This pin joins a hydraulic cylinder's rod to a scrap grab's tine. Positions are from the tine's middle plane, along the pin.

- **Rod eye:** hardened steel bush, 40 mm bore, 38 mm long, centred. It swings on the pin and needs grease.
- **Tine:** 40 mm bores on both sides, from 23 to 88 mm out, in bosses 33 mm long and the plates behind them.
- **Outer faces:** 176 mm apart, and up to 3 mm more with plate tolerance.
- **Load:** 126 kN from the rod, at peak pressure.
- **Surroundings:** both ends are exposed to scrap; a grease nipple wouldn't last unprotected.
- **Service:** must come out with hand tools for a cylinder change.
- 150 are needed each year.

Bending decides the material. With each reaction at the middle of its boss, the moment is 62.9 kN × 30 mm = 1.89 kN m, which gives about 303 MPa in a 40 mm pin before the notch of the grease hole. I take 42CrMo4, turned to 39.92 mm, induction hardened for the swinging bush and ground. Shear is 53 MPa.

A flat head, 46 mm across and 4 mm thick, stays low on one side. At the other end there is a hole for a 5 mm split pin behind a 6 mm washer, placed to leave 3 mm of end play for the plates' tolerance. A tapered point helps the pin through the bores.

The nipple sits in a recess 22 mm wide and 16 mm deep in the head's end, below the surface. From there a long hole and a 5 mm cross hole bring grease to the middle of the bush. A 3 mm relief under the head lets the grinding wheel run out.

The part in CadQuery (millimetres):

```python
"""Rod pin. z = 0 is the head's outer face; with the head against the tine, the tine's middle plane is at z = 92."""

from math import radians, tan
import cadquery as cq

EYE_D = 40
PIN_TAPER = (5, 1.5)
BRACKET_T, BRACKET_GAP = 25, 86
BRACKET_OUT = BRACKET_GAP / 2 + BRACKET_T
SPOT_DEPTH = 2
GREASE_PORT = dict(d=9, thread=10, thread_depth=8)  # M10 x 1, for DIN 71412 nipples
GREASE_D = 5
PLATE_T = 16
THRUST_T = 5
THRUST_PLAY = 1
SIDE_IN = BRACKET_OUT - SPOT_DEPTH + THRUST_T + THRUST_PLAY
SIDE_OUT = SIDE_IN + PLATE_T
EYE_PIN_D = EYE_D - 0.08
ROD_PIN_PLAY = 3
RECESS_D, RECESS = 22, 16  # shelters the grease nipple in a cylinder pin
ROD_PIN_HEAD_D, ROD_PIN_HEAD, ROD_WASHER_T, SPLIT_PIN_D = 46, 4, 6, 5
ROD_PIN_END = ROD_PIN_HEAD + 2 * SIDE_OUT + 24
ROD_PIN_EDGE = 1.0
RELIEF_D, RELIEF_W = 39, 3
SPLIT_PIN_Z = ROD_PIN_HEAD + 2 * SIDE_OUT + ROD_WASHER_T + ROD_PIN_PLAY + SPLIT_PIN_D / 2
GREASE_Z = ROD_PIN_HEAD + SIDE_OUT


def turned(contour):
    """A turned piece from its contour as (diameter, z), closed along the axis."""
    return (
        cq.Workplane("XZ")
        .polyline([(d / 2, z) for d, z in contour])
        .close()
        .revolve(360, (0, 0, 0), (0, 1, 0))
    )


pin = turned([
    (0, 0),
    (ROD_PIN_HEAD_D - 2 * ROD_PIN_EDGE, 0),
    (ROD_PIN_HEAD_D, ROD_PIN_EDGE),
    (ROD_PIN_HEAD_D, ROD_PIN_HEAD - ROD_PIN_EDGE),
    (ROD_PIN_HEAD_D - 2 * ROD_PIN_EDGE, ROD_PIN_HEAD),
    (RELIEF_D, ROD_PIN_HEAD),
    (RELIEF_D, ROD_PIN_HEAD + RELIEF_W),
    (EYE_PIN_D, ROD_PIN_HEAD + RELIEF_W),
    (EYE_PIN_D, ROD_PIN_END - PIN_TAPER[0]),
    (EYE_PIN_D - 2 * PIN_TAPER[1], ROD_PIN_END),
    (0, ROD_PIN_END),
])

# From the nipple in the pin's end to its bushes; the thread stands at its major diameter.
bore_d, thread_d = GREASE_PORT["d"], GREASE_PORT["thread"]
thread_end = RECESS + GREASE_PORT["thread_depth"]
bore_end = GREASE_Z + GREASE_D / 2 + 1.5
grease_bore = turned([
    (0, -2),
    (RECESS_D, -2),
    (RECESS_D, RECESS),
    (thread_d, RECESS),
    (thread_d, thread_end),
    (bore_d, thread_end),
    (bore_d, bore_end),
    (0, bore_end + bore_d / 2 / tan(radians(59))),
])
grease_outlet = cq.Workplane("YZ", origin=(0, 0, GREASE_Z)).circle(GREASE_D / 2).extrude(EYE_PIN_D / 2 + 2)
split_pin_hole = cq.Workplane("YZ", origin=(0, 0, SPLIT_PIN_Z)).circle(SPLIT_PIN_D / 2).extrude(EYE_D, both=True)

result = pin.cut(grease_bore).cut(grease_outlet).cut(split_pin_hole)
```
